Each wheel axle of a small robot car is driven by one of these gears, 20,000 a year. It is fixed on the steel axle's knurled seat, 3.5 mm across and 6.1 mm long, against a shoulder 5 mm across. Measured outward from that shoulder, the driving gear's teeth span 2.8 to 6.1 mm, and the gearbox cover's inner face, which stops the axle from moving out, is at 6.6 mm. The driver has 13 teeth of module 0.5, 20 degrees, with a shift of +0.35, and its axis is 11.75 mm away. Up to 2.1 mm from the shoulder, the axle runs through a notch only 7 mm wide; beyond it there is a radius of 9.2 mm. The gear must pass 0.075 N·m either way without slipping.

11.75 mm to a 13-tooth driver gives 34 teeth. A shift of -0.35 balances the driver's, and 0.1 mm of backlash is taken from these teeth. The tips come to 17.7 mm across, inside the room there is. At 0.075 N·m the tooth force is 0.075 / 0.0085 = 9 N, which 3.3 mm of acetal carries easily.

The grip on the axle matters more: the same torque is 43 N at the knurl's surface. The teeth's width alone would use about half of the seat. So a hub 6 mm across runs 2.8 mm down to the shoulder, through the notch with half a millimetre to spare each side, and the whole seat is used. The bore is 3.47 mm, 0.03 mm tight.

On the outer side a collar 5 mm across and 0.4 mm high meets the cover, with 0.1 mm of play. The gear is moulded, so I thin it to a 2 mm web from the hub's side. The gate sits in a dimple on the outer face, clear of the cover.

The model, in CadQuery:

```python
"""Axle gear. z = 0 is the inner face of the teeth, 2.8 mm out from the axle's shoulder; +z points outward."""

from math import acos, cos, degrees, pi, radians, sin, tan
import cadquery as cq

DRAFT = 1
GEAR_SEAT_D = 3.5
FLANGE_D = 5
FLANGE_T = 0.8
PRESS = 0.03
LEAD_IN = 0.3
FLOOR = 1.5
AXLE_BOSS_D = 6
HUB_FOOT = 3
MODULE, PRESSURE_ANGLE, SHIFT, BACKLASH = 0.5, 20, 0.35, 0.1  # small gears are shifted out; large ones are shifted in, and take the backlash
ADDENDUM, DEDENDUM = 1, 1.25  # contact ratio 1.37 or more, and 1.15 with all play taken up
Z_AXLE = 34
WIDTH_A, WIDTH_B, WIDTH_C = 1.4, 1.7, 3.3  # the teeth widen with the torque, from plane to plane
RIM_GAP = 0.8
GEAR_WEB = 2
GEAR_RIM = 1.5
COLLAR_H = 0.4
END_PLAY = 0.1
GATE_R, DIMPLE_D, DIMPLE = 4.5, 1.8, 0.3  # sinks the scar of the gate
THRUST = COLLAR_H + END_PLAY  # from a wheel's face to what its collar bears on
PLANE_A = FLOOR + THRUST
PLANE_B = PLANE_A + WIDTH_A + RIM_GAP
PLANE_C = PLANE_B + WIDTH_B + RIM_GAP
SHOULDER = HUB_FOOT + END_PLAY + FLANGE_T
HUB_L = PLANE_C - SHOULDER


def polar(r, angle):
    return r * cos(radians(angle)), r * sin(radians(angle))


def gear_outline(teeth):
    """Involute teeth with round roots, the first on +x."""
    shift, alpha = SHIFT if teeth < 17 else -SHIFT, radians(PRESSURE_ANGLE)
    pitch = MODULE * teeth / 2
    base, tip, root = pitch * cos(alpha), pitch + MODULE * (ADDENDUM + shift), pitch - MODULE * (DEDENDUM - shift)
    thickness = MODULE * (pi / 2 + 2 * shift * tan(alpha)) - (BACKLASH if shift < 0 else 0)

    def flank(r, angle):
        roll = acos(min(base / r, 1))
        half = degrees(thickness / (2 * pitch) + tan(alpha) - alpha - tan(roll) + roll)
        return polar(r, angle - half), polar(r, angle + half)

    outline = cq.Workplane("XY").moveTo(*flank(base, 0)[0])
    for k in range(teeth):
        angle = 360 * k / teeth
        start, middle, top = (flank(r, angle) for r in (base, (base + tip) / 2, tip))
        outline = (
            outline.threePointArc(middle[0], top[0])
            .lineTo(*top[1])
            .threePointArc(middle[1], start[1])
            .threePointArc(polar(root, angle + 180 / teeth), flank(base, angle + 360 / teeth)[0])
        )
    return outline.close()


# Thins the wide gear to a web between its hub and its rim
core_depth = WIDTH_C - GEAR_WEB
core_r = MODULE * (Z_AXLE / 2 - DEDENDUM - SHIFT) - GEAR_RIM
core = cq.Workplane("XY").circle(core_r).extrude(core_depth, taper=DRAFT)

# The hub runs from the web down, AXLE_BOSS_D wide at z = 0
hub = (
    cq.Workplane("XY", origin=(0, 0, core_depth))
    .circle(AXLE_BOSS_D / 2 + core_depth * tan(radians(DRAFT)))
    .extrude(-(core_depth + HUB_L), taper=DRAFT)
)
collar = cq.Workplane("XY", origin=(0, 0, WIDTH_C)).circle(FLANGE_D / 2).extrude(COLLAR_H)
bore = (
    cq.Workplane("XY", origin=(0, 0, -HUB_L))
    .circle((GEAR_SEAT_D - PRESS) / 2)
    .extrude(HUB_L + WIDTH_C + COLLAR_H)
)
gate_dimple = (
    cq.Workplane("XY", origin=(GATE_R, 0, WIDTH_C))
    .circle(DIMPLE_D / 2)
    .extrude(-DIMPLE, taper=30)
)

gear = (
    gear_outline(Z_AXLE)
    .extrude(WIDTH_C)
    .cut(core)
    .union(hub)
    .union(collar)
    .cut(bore)
    .faces("<Z")
    .edges(cq.selectors.RadiusNthSelector(0))
    .chamfer(LEAD_IN)
    .cut(gate_dimple)
)

result = gear
```
